- Purpose: to carry two circuit boards in a robot's torso, and to hold the cable bundle that rises into its turning neck.
- Datum: front face of two uprights, centre line, height of the lower fixing screws.
- Uprights: M5 slot nuts 60 mm either side, at heights 0 and 138.
- Larger board: four M3 standoffs, 40.5 either side, at 54.5 and 109.5.
- Smaller board: four M3 standoffs, 27.5 either side, at 0.5 and 35.5. All standoffs clinch into 4.2 mm holes.
- A cable passes backwards at 28 to the right, height 132, in a stock grommet for a 22 mm hole.
- The neck's axis is vertical, 45 mm in front of the datum. The bundle, about 7 mm thick, must be tied on that axis at height 166 and stand a tug of 20 N.
- Free height: from -34 to 186, between two crossbars.
- 100 a year, indoors.

Both boards and the frame lie in parallel planes, so a flat sheet does most of the job: 140 x 162 mm of 2 mm aluminium, laser-cut with all its holes. 5052-H32 bends without cracking and is soft enough for clinched standoffs.

The cable tie has to sit 45 mm forward, on the neck's axis, so that the bundle twists there and does not swing. I leave a tongue 12 mm wide on the top edge and bend it forwards, then up again. The bundle is tied to its front face.

A 20 N tug acts at about 43.5 mm from the sheet: 870 N mm / 8 mm³ = 109 MPa, against a yield near 190. The tongue ends at height 175, below the upper crossbar.

On plain edges only friction would keep a tug from drawing the tie up over the open end, 9 mm higher. So each edge has a notch 1.5 mm deep and 4 mm high, centred at height 166, in which the tie lies. That leaves a width of 9 mm, where the tug bends the tongue with 20 N x 5.5 mm / 6 mm³ = 18 MPa. With the notches, which the laser cuts too, one piece does the work of a tray and a separate cable bracket, with no tool to pay for.

The part in OpenSCAD (millimetres):

```openscad
/* Board tray. Its tongue holds the neck's harness on the pan axis.

The origin lies on that axis at floor level; x runs to the right, y to the rear, z up.
The brief's datum is at x = 0, y = 45, z = 502. */

$fn = 96;

SIDES = [-1, 1];  // left and right as a visitor sees them
CLEAR_5 = 5.5;  // clearance hole, ISO 273 medium
SHEET_T = 2;
PROFILE = 20;
UPRIGHT_X = 60;
UPRIGHT_Y = 65;
FRAME_FRONT = UPRIGHT_Y - PROFILE;
TRAY_Z0 = 490;
TRAY_Z1 = 652;
TRAY_W = 140;
TRAY_GROMMET = [28, 634];
TIE_Z = 668;
NECK_BOARD = [90, 64];
NECK_BOARD_Z = 584;
AUDIO_BOARD = [64, 44];
AUDIO_BOARD_Z = 520;
GROMMET_HOLE = 22;

function grid(a, b, at = [0, 0]) =
    [for (i = SIDES, j = SIDES) at + [i * a / 2, j * b / 2]];

function arc(centre, r, from, to, steps = 24) =
    [for (k = [0 : steps])
        let (a = from + (to - from) * k / steps)
        centre + r * [cos(a), sin(a)]];

// The edge-on section of a sheet that rises at y0, runs forward at height z and rises again at y1,
// with an inner radius of one thickness.
module folded(y0, y1, z, bottom, top, t) {
    rear = [y0 - 1.5 * t, z - 1.5 * t];
    front = [y1 + 1.5 * t, z + 1.5 * t];
    polygon(concat(
        [[y0 + t / 2, bottom]],
        arc(rear, 2 * t, 0, 90),
        arc(front, t, 270, 180),
        [[y1 + t / 2, top], [y1 - t / 2, top]],
        arc(front, 2 * t, 180, 270),
        arc(rear, t, 90, 0),
        [[y0 - t / 2, bottom]]
    ));
}

// Stands a drawing in x and z up between y0 and y1.
module prism(y0, y1) {
    translate([0, y1, 0])
        rotate([90, 0, 0])
            linear_extrude(y1 - y0)
                children();
}

// A rounded rectangle in the front plane.
module window(w, z0, z1, r, x = 0) {
    translate([x, (z0 + z1) / 2])
        offset(r = r)
            square([w - 2 * r, z1 - z0 - 2 * r], center = true);
}

module holes(d, places) {
    for (at = places)
        translate(at)
            circle(d = d);
}

TRAY_SCREWS = [for (s = SIDES, z = [TRAY_Z0 + 12, TRAY_Z1 - 12]) [s * UPRIGHT_X, z]];

// At the corners.
function board_holes(size, at = [0, 0]) = grid(size[0] - 9, size[1] - 9, at);

TRAY_STANDOFFS = concat(
    board_holes(NECK_BOARD, [0, NECK_BOARD_Z]),
    board_holes(AUDIO_BOARD, [0, AUDIO_BOARD_Z])
);

module tray() {
    prism(FRAME_FRONT - SHEET_T, FRAME_FRONT)
        difference() {
            window(TRAY_W, TRAY_Z0, TRAY_Z1, 5);
            holes(GROMMET_HOLE, [TRAY_GROMMET]);
            holes(CLEAR_5, TRAY_SCREWS);
            holes(4.2, TRAY_STANDOFFS);
        }
}

module tongue() {
    difference() {
        rotate([90, 0, 90])
            linear_extrude(12, center = true)
                folded(FRAME_FRONT - SHEET_T / 2, 6, TIE_Z - 8, TRAY_Z1 - 5, TIE_Z + 9, SHEET_T);
        // notches, 1.5 deep, keep the cable tie at its height
        for (s = SIDES)
            prism(0, 10)
                window(3, TIE_Z - 2, TIE_Z + 2, 0.5, s * 6);
    }
}

union() {
    tray();
    tongue();
}
```
